On a mower's rotor, blades swing in pairs between steel lugs. Each pair needs something to swing on that lasts longer than the bolt would.

- The lugs stand 9 mm apart, and an M10 bolt with a lock nut passes through both.
- Two blades, each 4 mm thick with a 16.5 mm hole, hang side by side between them.
- At 2,880 rpm a blade of 0.14 kg, its centre 110 mm from the rotor's axis, pulls outward with 1.4 kN.
- The blades must stay free to swing back off a stone with the bolt fully tight.
- Grit and wet grass get in, and no grease is possible.
- 2,400 a year, and as many again as spares.

The bolt must be tight and the blades loose, so a sleeve takes the clamping. It is 9 mm long, the same as the gap between the lugs. The bolt presses the lugs on its ends, and the two blades, 8 mm together, keep 1 mm of side play.

The outside is 16 mm, which gives the blades 0.5 mm to swing and shed grit. The bore is 10.3 mm for the bolt, and the wall is 2.85 mm.

Each blade bears with 1,400 / (4 × 16) = 22 MPa. That is modest, but it rubs dry in grit. I therefore turn the bush from 42CrMo4 and harden it; soft steel would wear into grooves that catch the blades. It is blackened, which adds nothing to the fit. Chamfers of 0.5 mm let bolt and blades slide on.

The model, in CadQuery:

```python
"""Flail bush. Clamped between the lugs; the blades swing on it."""

import cadquery as cq

LEAD_IN = 0.5
FLAIL_GAP = 9
FLAIL_BUSH = (10.3, 16)


def spacer(inside, outside, length):
    return (
        cq.Workplane("XY")
        .circle(outside / 2)
        .circle(inside / 2)
        .extrude(length)
        .faces("<Z or >Z")
        .edges()
        .chamfer(LEAD_IN)
    )


result = spacer(*FLAIL_BUSH, FLAIL_GAP)
```
